Two rails cross the stand of a measuring machine and carry its granite table; 120 are needed a year. Measured from the middle of the rail's length, vibration isolators stand 450 mm to each side and, on one of the two rails only, at 0, each on a steel seat plate 90 mm across the rail and 140 mm along it. A levelling foot stands directly below each, under a similar plate. The seats' undersides are 252 mm above the floor and the foot plates' tops 112 mm. Each isolator can press with 15 kN. The feet's M20 studs rise up to 25 mm above the foot plates' tops. The ends meet the inner faces of two steel side rails, 690.5 mm each way from the middle. The stand is welded, then coated, and lives indoors.

The load goes straight from isolator to foot, so the rail hardly bends along its length; it has to carry 15 kN from plate to plate. Box tube in S235 does this with two webs and welds readily to its neighbours. It is sawn to 1381 mm and drilled.

The height of 140 mm fills the space between the plates. At 120 mm wide, with 10 mm corner radii, the tube has a flat 100 mm across, which leaves 5 mm beside each seat for a weld. The wall is 5 mm. Between seat and web it bends over 12.5 mm. The web is tall and thin and hardly keeps the corner from turning, so the wall at the seat's edge takes nearly the whole moment: 7500 × 12.5 over a section of 140 × 5² / 6 gives about 160 MPa, two thirds of yield.

Three 24 mm holes in the lower wall let the M20 studs rise inside. All three are drilled in every rail, so one piece serves both places, even where the middle foot is left out.

The model, in build123d:

```python
"""Cross rail."""

from build123d import *

Z = Vector(0, 0, 1)
SKIRT_Y = (29, 1526)
PANEL_T = 1.5
CORNER_POST = 60
STAND_H = 140
SIDE_RAIL_W = 50
CROSS_RAIL_W = 120
CROSS_RAIL_WALL = 5
SEAT_PITCH = 450
CORNER_Y = (SKIRT_Y[1] - SKIRT_Y[0]) / 2 - 2 * PANEL_T - CORNER_POST / 2


def frame(at, z, x=None):
    return Location(Plane(origin=at, z_dir=z, x_dir=x))


def grid(xs, ys, zs):
    return [Vector(x, y, z) for x in xs for y in ys for z in zs]


def both(v):
    return (-v, v)


def round_bar(starts, way, d, length, mode=Mode.ADD, end_d=None):
    """A cylinder, or a cone to end_d, from each start along way."""
    with Locations(*[frame(p, way) for p in starts]):
        if end_d is None:
            Cylinder(d / 2, length, align=(Align.CENTER, Align.CENTER, Align.MIN), mode=mode)
        else:
            Cone(d / 2, end_d / 2, length, align=(Align.CENTER, Align.CENTER, Align.MIN), mode=mode)


def hole(starts, way, d, depth, end_d=None):
    round_bar(starts, way, d, depth, Mode.SUBTRACT, end_d)


def outline(points, radius=0, plane=Plane.XY):
    """A polygon on a plane; a third number at a corner, or else radius, rounds it."""
    with BuildSketch() as shape:
        Polygon(*[p[:2] for p in points], align=None)
        for p in points:
            if r := (p[2] if len(p) > 2 else radius):
                fillet(shape.vertices().sort_by_distance((p[0], p[1], 0))[0], r)
    face = shape.face()
    return plane * (face if face.normal_at().Z > 0 else -face)


def panel(us, vs, radius=0, plane=Plane.XY):
    return outline([(us[0], vs[0]), (us[1], vs[0]), (us[1], vs[1]), (us[0], vs[1])], radius, plane)


def window(us, vs, radius, plane, depth):
    extrude(panel(us, vs, radius, plane), depth, mode=Mode.SUBTRACT)


def along(y):
    """Sketches in x and z that rise along -y."""
    return Plane.XZ.offset(-y)


def box_section(plane, w, h, wall, r, length):
    extrude(panel(both(w / 2), both(h / 2), r, plane), length)
    window(both(w / 2 - wall), both(h / 2 - wall), r - wall, plane, length)


CROSS_RAIL_L = 2 * CORNER_Y - SIDE_RAIL_W

with BuildPart() as rail:
    box_section(along(CROSS_RAIL_L / 2), CROSS_RAIL_W, STAND_H, CROSS_RAIL_WALL, 2 * CROSS_RAIL_WALL, CROSS_RAIL_L)
    hole(grid([0], (-SEAT_PITCH, 0, SEAT_PITCH), [-STAND_H / 2]), Z, 24, CROSS_RAIL_WALL)  # for the feet's studs

result = rail.part
```
